This part closes the underside of a small racing quadcopter and clamps its four arms from below. Positions are from the centre of the aircraft, x across and y aft, in mm.
- Arm roots 12 wide lie on it, at 31.5 degrees to x, and run out to motors at (±83.0, ±72.2).
- M3 screws with 5.7 heads pass up through it at (±21.2, ±34.3), (±14.8, −30.4) and (±7.1, 25.7).
- Four more M3 heads sit above it at (±15.25, ±15.25). A key must reach them, and the screws must come out, from below.
- Spare M3 positions at (±10, ±10).
- A 30 x 16 pad is stuck under its centre, and a 20 wide strap wraps it crosswise there.
- Each motor lifts 13 N; the 0.18 kg battery hangs below at up to 11 g.
- Grass and dust, in dry weather. 1,500 a year.

Everything here is a hole position or an outline, so a flat routed sheet does the job with no tooling. I chose 2 mm woven carbon sheet, because this aircraft races. Phenolic laminate is light and insulates, but it is weak in a hard crash: it breaks at about a fifth of the bending stress that woven carbon sheet stands. In carbon the plate weighs 8 g, about 1 g more than in phenolic. Carbon conducts, but nothing live touches this plate. Its routed edges are sharp, so they are sanded smooth to spare the strap.

Four lugs follow the arm roots at 31.5 degrees and end about 6 mm beyond the outer screws, so that each root is backed past its screw. Between the roots the plate narrows to a waist 31 mm wide. That still carries the whole 30 mm pad and gives the strap a short way round.

The clamp screws and spare positions get 3.2 mm holes. The four inner screws get 7 mm holes instead, wide enough for a 5.7 mm head to drop through. The sides swell into lobes there and leave 2 mm of wall outside each hole.

CAD program (OpenSCAD, mm):

```openscad
// Bottom plate.

$fn = 96;
eps = 0.01;

WHEELBASE = 220;
MOTOR_BEARING = 41;
ARM_SWEEP = 31.5;
MOTOR_X = WHEELBASE / 2 * cos(MOTOR_BEARING);
MOTOR_Y = WHEELBASE / 2 * sin(MOTOR_BEARING);
PLATE = 2;  // woven carbon sheet, edges sanded smooth
M3_CLEAR = 3.2;
ROOT = 12;
// along the arm, from the motor
NUT_AT = 72.5;
FRONT_POST_AT = 80;
REAR_POST_AT = 89;
LUG_END = 66.8;
NOTCH_R = 8;
// standard 30.5 and 20 mm board patterns
STACK = 30.5;
SPARE_STACK = 20;
KEY_HOLE = 7;
WAIST = 15.5;

// A point of the rear left arm in plan: so far in from the motor, and so far aft of the arm's middle.
function on_arm(inward, aside = 0) =
    let (c = cos(ARM_SWEEP), s = sin(ARM_SWEEP))
    [MOTOR_X - inward * c - aside * s, MOTOR_Y - inward * s + aside * c];

// Where an edge of the arm's root crosses x.
function root_edge(x, side) =
    [x, on_arm((MOTOR_X - x - side * ROOT / 2 * sin(ARM_SWEEP)) / cos(ARM_SWEEP), side * ROOT / 2).y];

function both_sides(p) = [p, [-p.x, p.y]];

function four_ways(p) = [p, [-p.x, p.y], [-p.x, -p.y], [p.x, -p.y]];

function corner(p, radius) = [p.x, p.y, radius];

function unit(v) = v / norm(v);

// The arc that rounds corner p between its neighbours a and b.
function rounded(a, p, b, radius) =
    let (
        u = unit(a - p),
        v = unit(b - p),
        half_angle = acos(u * v) / 2,
        centre = p + unit(u + v) * radius / sin(half_angle),
        start = p + u * radius / tan(half_angle) - centre,
        from = atan2(start.y, start.x),
        sweep = (cross(u, v) < 0 ? 1 : -1) * (180 - 2 * half_angle),
        steps = max(2, ceil($fn * abs(sweep) / 360))
    )
    [for (i = [0:steps])
        centre + radius * [cos(from + sweep * i / steps), sin(from + sweep * i / steps)]];

// A face through corners [x, y, radius].
module outline(corners) {
    n = len(corners);
    xy = [for (c = corners) [c.x, c.y]];
    polygon([for (i = [0:n - 1])
        each rounded(xy[(i + n - 1) % n], xy[i], xy[(i + 1) % n], corners[i][2])]);
}

module symmetric(half) {
    outline(concat(
        half,
        [for (i = [len(half) - 1:-1:0]) if (half[i].x != 0) [-half[i].x, half[i].y, half[i][2]]]
    ));
}

NUTS = four_ways(on_arm(NUT_AT));
FRONT_POST = on_arm(FRONT_POST_AT);
POSTS = concat(both_sides([FRONT_POST.x, -FRONT_POST.y]), both_sides(on_arm(REAR_POST_AT)));
STACK_HOLES = four_ways([STACK / 2, STACK / 2]);
SPARE_HOLES = four_ways([SPARE_STACK / 2, SPARE_STACK / 2]);

// The outline: four lugs under the arm roots, and a lobe round each stack screw.
module clamp_outline(lobe) {
    edge = STACK / 2 + lobe;
    lug = [
        corner(on_arm(LUG_END + 1.2, ROOT / 2), 1.5),
        corner(on_arm(LUG_END - 0.3), 12),
        corner(on_arm(LUG_END + 1.2, -ROOT / 2), 1.5),
        corner(root_edge(WAIST - 0.6, -1), 2)
    ];
    side = [
        [edge, STACK / 2 + lobe / 2, lobe - 0.5],
        [edge, STACK / 2 - lobe / 2, lobe - 0.5],
        [WAIST, STACK / 2 - lobe - 1, 3]
    ];
    rear = concat(lug, side);
    front = [for (i = [len(rear) - 1:-1:0]) [rear[i].x, -rear[i].y, rear[i][2]]];
    notch = root_edge(0, 1);
    symmetric(concat([corner(notch, NOTCH_R)], rear, front, [[0, -notch.y, NOTCH_R]]));
}

module bottom_outline() {
    clamp_outline(5.5);
}

module holes(places, diameter) {
    for (p = places)
        translate([p.x, p.y, -eps])
            cylinder(h = PLATE + 2 * eps, d = diameter);
}

difference() {
    linear_extrude(height = PLATE)
        bottom_outline();
    holes(concat(NUTS, POSTS, SPARE_HOLES), M3_CLEAR);
    holes(STACK_HOLES, KEY_HOLE);  // a key reaches the stack screws through these
}
```
